This beam ties the two side rails of a spraying drone together at the front, where the front arms are mounted, and carries the electronics. Take its middle as datum. The rails' webs are 378 mm apart inside, with 54 mm clear between their flanges; M6 screws come through each arm mount and rail at 10 mm fore and aft, 19 mm above and below. Underneath, a tray is held by M5 screws 45 and 128 mm to each side, 10 mm fore and aft. In front, a central spine takes two M5 screws that pass through from behind, 19 mm above and below, and two stays take an M5 screw each, 145 mm to the sides and about 18 mm up. Each arm can lift 300 N, 680 mm outside the rail's web. It works outdoors in spray drift; 2,000 are needed a year.

Both arms bend the beam with 300 N × 0.68 m = 204 N m, and many screws must find thread in it. A hollow extrusion in 6063 does both: 32 × 53.6 mm with 2 mm walls, and a solid block 11 mm wide and 13 mm high in each corner. The height leaves 0.2 mm to each rail flange.

The blocks lie where the end screws arrive, so M6 threads 17 mm deep are tapped straight into the sawn ends, without welded plates. The tray's M5 threads go through the lower blocks, and the stays' into the upper front one. The spine's screws cross the whole beam in 5.5 mm holes. That is one of the weakest sections: about 190,000 mm⁴ remain, so 204 N m gives 29 MPa, which 6063-T6 carries easily. After extrusion there is only sawing, drilling, tapping and anodising.

CAD program (FreeCAD, mm):

```python
"""Front cross member."""

import math

import FreeCAD as App
import Part
from FreeCAD import Vector

MID_Z = 410  # the frame's middle above the ground
RAIL_X = 192
RAIL_T = 3
WEB_X = RAIL_X - RAIL_T
BEAM_W, BEAM_H, BEAM_T = 32, 53.6, 2  # cross members
PORT_Y, PORT_Z, PORT_BLOCK = 10, 19, 11  # screw ports in a cross member's corners
HOOD_T, HOOD_X, HOOD_Z, HOOD_DRAFT = 2.4, 169, 375, 2
TRAY_T = 2
TRAY_BOLT_X = (-128, -45, 45, 128)
STAY_HOLES = (18, 20)
PITCH = {2.5: 0.45, 3: 0.5, 4: 0.7, 5: 0.8, 6: 1.0, 8: 1.25}
CLEAR = {2.5: 2.9, 3: 3.4, 4: 4.5, 5: 5.5, 6: 6.6}
UP = Vector(0, 0, 1)
SIDES = (1, -1)


def sin(a):
    return math.sin(math.radians(a))


def cos(a):
    return math.cos(math.radians(a))


def tan(a):
    return math.tan(math.radians(a))


def mirrored(half):
    """The corners of an outline that is symmetric about its second axis."""
    return half + [(-a, b) for a, b in reversed(half)]


def blind_bore(at, along, d, depth):
    """A blind tapped hole is drilled three pitches deeper than its thread."""
    r, core, drilled = d / 2, (d - PITCH[d]) / 2, depth + 3 * PITCH[d]
    profile = [(0, 0), (r, 0), (r, depth), (core, depth), (core, drilled), (0, drilled + core / tan(59)), (0, 0)]
    face = Part.Face(Part.makePolygon([Vector(x, 0, z) for x, z in profile]))
    bore = face.revolve(Vector(0, 0, 0), UP, 360)
    bore.Placement = App.Placement(at, App.Rotation(UP, along))
    return bore


def beam_body():
    y, z = BEAM_W / 2, BEAM_H / 2
    quarter = [(y - PORT_BLOCK, z - BEAM_T), (y - PORT_BLOCK, z - PORT_BLOCK - 2), (y - BEAM_T, z - PORT_BLOCK - 2)]
    corners = mirrored(quarter + [(a, -b) for a, b in reversed(quarter)])
    wire = Part.makePolygon([Vector(-WEB_X, a, b) for a, b in [*corners, corners[0]]])
    cavity = Part.Face(wire).extrude(Vector(2 * WEB_X, 0, 0))
    body = Part.makeBox(2 * WEB_X, BEAM_W, BEAM_H, Vector(-WEB_X, -y, -z)).cut(cavity)
    return body.makeFillet(1, [e for e in body.Edges if e.BoundBox.XLength > WEB_X])


def stay_hole(side):
    """Where the stay's screw enters the front cross member."""
    reach = HOOD_T + TRAY_T + STAY_HOLES[0]
    x = HOOD_X - (MID_Z + PORT_Z - HOOD_Z) * tan(HOOD_DRAFT) - reach * cos(HOOD_DRAFT)
    return Vector(side * x, -BEAM_W / 2, PORT_Z - reach * sin(HOOD_DRAFT))


TRAY_BOLTS = [(x, s * PORT_Y) for x in TRAY_BOLT_X for s in SIDES]

holes = [blind_bore(Vector(s * WEB_X, y, t * PORT_Z), Vector(-s, 0, 0), 6, 17) for s in SIDES for y in (-PORT_Y, PORT_Y) for t in SIDES]
holes += [Part.makeCylinder(5 / 2, PORT_BLOCK + 2, Vector(x, y, -BEAM_H / 2), UP) for x, y in TRAY_BOLTS]
holes += [Part.makeCylinder(5 / 2, PORT_BLOCK + 1, stay_hole(s), Vector(0, 1, 0)) for s in SIDES]
holes += [Part.makeCylinder(CLEAR[5] / 2, BEAM_W, Vector(0, BEAM_W / 2, t * PORT_Z), Vector(0, -1, 0)) for t in SIDES]

result = beam_body().cut(holes)
Part.show(result)
```
